- Carries thrust from an air piston to a coupler, over a 38.1 mm stroke.
- Datum: front face of the cylinder's nose, rod fully back.
- Behind it: a bronze bush, 6.35 bore, to 9.5 mm; then a rubber rod seal to 12.7. The rod can enter only from the front.
- Piston: front face 79.6 behind the datum, 18 long. It has a 6.35 pilot 3.0 deep, a #10-32 thread, and a rear recess 7.2 across and 1.5 deep. It must never work loose.
- Coupler: 1/4-28, 9 mm of thread, then a 5.45 hole whose floor is 16.2 ahead of the datum. Its rear end is 5.7 ahead of the datum, and a 1/4-28 jam nut, 3.97 thick, locks it from behind. The joint must set the piston's place without measuring, and be undone with spanners.
- 157 N out, 140 N back; 431 N back at 17 bar.
- 1,000 a year.

The piston has to stay on for good, so the rod's tail is formed into a head, 6.2 mm across, in the piston's recess. That calls for a ductile stainless: 304. The ends are turned and threaded, and the shank is ground to 6.31, 0.04 under the bush.

The tail is #10-32, thin enough to pass seal and bush from the front. The larger 1/4-28 thread stays outside.

At the tip a dog point, 5.2 x 3.5, runs down to the floor of the coupler's hole. Metal on metal sets the piston's place. The thread runs on 3.9 behind the coupler, for the jam nut.

Two flats, 5.56 across and 4 long, take a spanner. They start at the nose's face with the rod back, so they enter only the bush and never the seal.

The weakest section is the 3.7 neck before the tail's thread: 431 / 10.8 = 40 N/mm².

The model, in CadQuery:

```python
"""Piston rod. With its end formed over the piston. Its tip lies at z = 0 and z runs to the rear; the brief's datum is at z = 16.2."""

from math import radians, tan
import cadquery as cq

IN = 25.4
NO10_32_D = 0.19 * IN
UNF_1_4_D = IN / 4
EDGE = 0.3
RAMP = tan(radians(15))  # slope of every lead-in that a seal passes
HEAD_SEAT_AT = 1.59 * IN
NOSE_L = IN / 2
NOSE_Y = NOSE_L - HEAD_SEAT_AT
HEAD_END = 31.9
LIP_L = 1.0
TUBE_L = 73.0
TUBE_Y = NOSE_Y - HEAD_END - LIP_L
CAP_SHOULDER = 7.3
CAP_Y = TUBE_Y - TUBE_L + CAP_SHOULDER
PISTON_L = 18.0
PISTON_GAP = 1.0
PISTON_PILOT = 3.0
PISTON_SINK = 1.5
PISTON_Y = CAP_Y + PISTON_GAP + PISTON_L
ROD_DOG_D, ROD_DOG_L = 5.2, 3.5  # a dog point that bottoms in the coupler, and so leaves the piston its gap at both ends
ROD_BORE, ROD_OUT, ROD_RELIEF_D, ROD_RELIEF_W = IN / 4, ROD_DOG_L + IN / 2, 5.0, 1.8
ROD_D, ROD_Y = ROD_BORE - 0.04, NOSE_Y + ROD_OUT
ROD_FLATS, ROD_FLAT_L = 7 / 32 * IN, 4.0  # for a spanner; they draw back into the bush, and never reach the seal
ROD_SHOULDER = ROD_Y - PISTON_Y + PISTON_PILOT
ROD_END = ROD_Y - PISTON_Y + PISTON_L - PISTON_SINK
ROD_NECK_D, ROD_NECK_W, ROD_HEAD_D, ROD_HEAD_T = 3.7, 1.6, 6.2, 1.2


def half_section(*points):
    """A turned outline from (radius, z) points."""
    return cq.Workplane("XZ").polyline(points).close()


ROD_OUTLINE = [
    (0, 0), (ROD_DOG_D / 2 - EDGE, 0), (ROD_DOG_D / 2, EDGE), (ROD_DOG_D / 2, ROD_DOG_L), (UNF_1_4_D / 2, ROD_DOG_L + (UNF_1_4_D - ROD_DOG_D) / 2),
    (UNF_1_4_D / 2, ROD_OUT - ROD_RELIEF_W), (ROD_RELIEF_D / 2, ROD_OUT - ROD_RELIEF_W), (ROD_RELIEF_D / 2, ROD_OUT), (ROD_D / 2 - EDGE, ROD_OUT), (ROD_D / 2, ROD_OUT + EDGE),
    (ROD_D / 2, ROD_SHOULDER - EDGE / RAMP), (ROD_D / 2 - EDGE, ROD_SHOULDER),
    (ROD_NECK_D / 2, ROD_SHOULDER), (ROD_NECK_D / 2, ROD_SHOULDER + ROD_NECK_W), (NO10_32_D / 2, ROD_SHOULDER + ROD_NECK_W), (NO10_32_D / 2, ROD_END)]


def make_rod_shank():
    flats = (
        cq.Workplane("XY", origin=(0, 0, ROD_OUT))
        .rarray(1, ROD_FLATS + ROD_D, 1, 2)
        .rect(ROD_D, ROD_D)
        .extrude(ROD_FLAT_L)
    )
    return half_section(*ROD_OUTLINE, (0, ROD_END)).revolve(360, (0, 0), (0, 1)).cut(flats)


head = cq.Workplane("XY", origin=(0, 0, ROD_END)).circle(ROD_HEAD_D / 2).extrude(ROD_HEAD_T)
rod = make_rod_shank().union(head)

result = rod
```
